The underside of a robot's base is closed by a screwed plate, with electronics above it. The joint needs a seal to IP54 that survives the plate being taken off for service.

Outlines are measured from the base's upright axis; x points toward its connector box.
- The seal's seat is a ledge 5 mm wide. Its outer wall follows a circle of radius 86 joined to a box that ends at x = 113 and y = ±46.
- The ledge's inner edge follows radius 81, x = 108 and y = ±41. All corners of both outlines have radius 8.
- The ledge faces down. With the plate screwed up metal to metal, 2 mm of height remains between ledge and plate.
- The six plate screws lie outside the seat.
- The seal must not hang into the opening.
- Needed: 200 a year.

The plate seats metal to metal, so the seal has to fill a fixed 2 mm gap without holding the plate off. A soft closed-cell foam does that. I make it 3 mm thick, so it is squeezed by a third.

It is one closed loop with no butt joint to leak. The outer edge stays 0.4 mm inside the seat's wall, so it drops in without buckling, and the inner edge ends flush with the ledge. That leaves a strip 4.6 mm wide. Since the screws lie outside the seat, the strip needs no holes and keeps its full width all round.

The loop is cut by laser from EPDM sheet. That needs no cutting die, which suits 200 pieces a year.

The model, in CadQuery:

```python
"""Bottom gasket."""

import cadquery as cq

RED_W = 6
BASE_BAND_Z = 178.5
FLARE = ((100, 0), (95.5, 30), (88.5, 51), (80, 73), (73, 94), (67.5, 115), (64, 137), (62.5, 156), (62, BASE_BAND_Z - RED_W))  # radius, height
BOX_W = 120
BOX_END = 127
BOX_R = 8
RIM_W = 19
GASKET_INSET = 14
GASKET_T = 3
GASKET_PLAY = 0.2


def floor_plate(inset):
    box = cq.Workplane("XY").box(
        BOX_END - inset, BOX_W - 2 * inset, GASKET_T, centered=(False, True, False)
    )
    return (
        cq.Workplane("XY")
        .circle(FLARE[0][0] - inset)
        .extrude(GASKET_T)
        .union(box)
        .edges("|Z")
        .fillet(BOX_R)
    )


gasket = floor_plate(GASKET_INSET + 2 * GASKET_PLAY).cut(floor_plate(RIM_W))

result = gasket
```
